- Shares out a drone's battery current. One serves plus and an identical one minus, so 4,000 a year.
- Datum: the middle of the bar, with y along it.
- Soldered socket pins, which stand 4 mm below the sockets' feet: 8 mm at y = ±28.5 (battery), 6 mm at ±50.5 and ±71 (four rotors), 4 mm at ±8.5 (electronics).
- Current through each battery pin: 90 A in hover, 245 A for seconds. Each rotor pin takes half of that.
- Supports: plastic posts at y = ±86 for 2.9 mm screws.
- Room: both bars lie in one trough, 188 × 34 mm, with their centrelines 18 mm apart and 51.8 V between them. Resin is poured over them afterwards.

The bar must carry current between pins with little heat, since resin surrounds it. Copper is the natural choice. A flat strip needs only a laser-cut outline and ten holes, with no tool to pay for.

- Width is 14 mm. At 18 mm between centres, that leaves 4 mm for resin between plus and minus.
- Thickness is 3 mm, so the 4 mm pins stand 1 mm out below for solder.
- Between the battery pin and the first rotor pin, the full 42 mm² carries 90 A: 2.1 A/mm² in hover, and 5.8 for seconds.
- Past the first rotor pin's 6.2 mm hole, 23 mm² remain for 45 A, or 1.9 A/mm².
- Pin holes are 0.2 mm over size, for solder to flow in.
- Length is 184 mm, which covers the screws at ±86 and leaves 2 mm to each end of the trough.

Tumbling takes off the burrs, and tin plating keeps the copper easy to solder.

CAD program (CadQuery, mm):

```python
"""Bus bar."""

import cadquery as cq

BOTH = (-1, 1)

BAR_SIZE = (14, 184, 3)
BAR_SCREW_Y = 86
ARM_SOCKETS, FEED_SOCKET_Y = (71, 50.5), 28.5  # front and rear
AVIONICS_SOCKET_Y, SPRAY_SOCKET_Y = -8.5, 8.5  # each has a fuse of its own, so that no fault of the wet system darkens the flight controller
FUSED_PIN = 4
SOCKET_PIN = 6
FEED_PIN = 8


def bar_pins():
    """Each as y and diameter."""
    return [(AVIONICS_SOCKET_Y, FUSED_PIN), (SPRAY_SOCKET_Y, FUSED_PIN), *((k * y, SOCKET_PIN) for y in ARM_SOCKETS for k in BOTH), *((k * FEED_SOCKET_Y, FEED_PIN) for k in BOTH)]


def bar_holes():
    return [*((k * BAR_SCREW_Y, 3.5) for k in BOTH), *((y, d + 0.2) for y, d in bar_pins())]


bar = cq.Workplane("XY").box(*BAR_SIZE, centered=(True, True, False)).edges("|Z").fillet(3)
for y, d in bar_holes():
    bar = bar.cut(cq.Workplane("XY").center(0, y).circle(d / 2).extrude(BAR_SIZE[2]))

result = bar
```
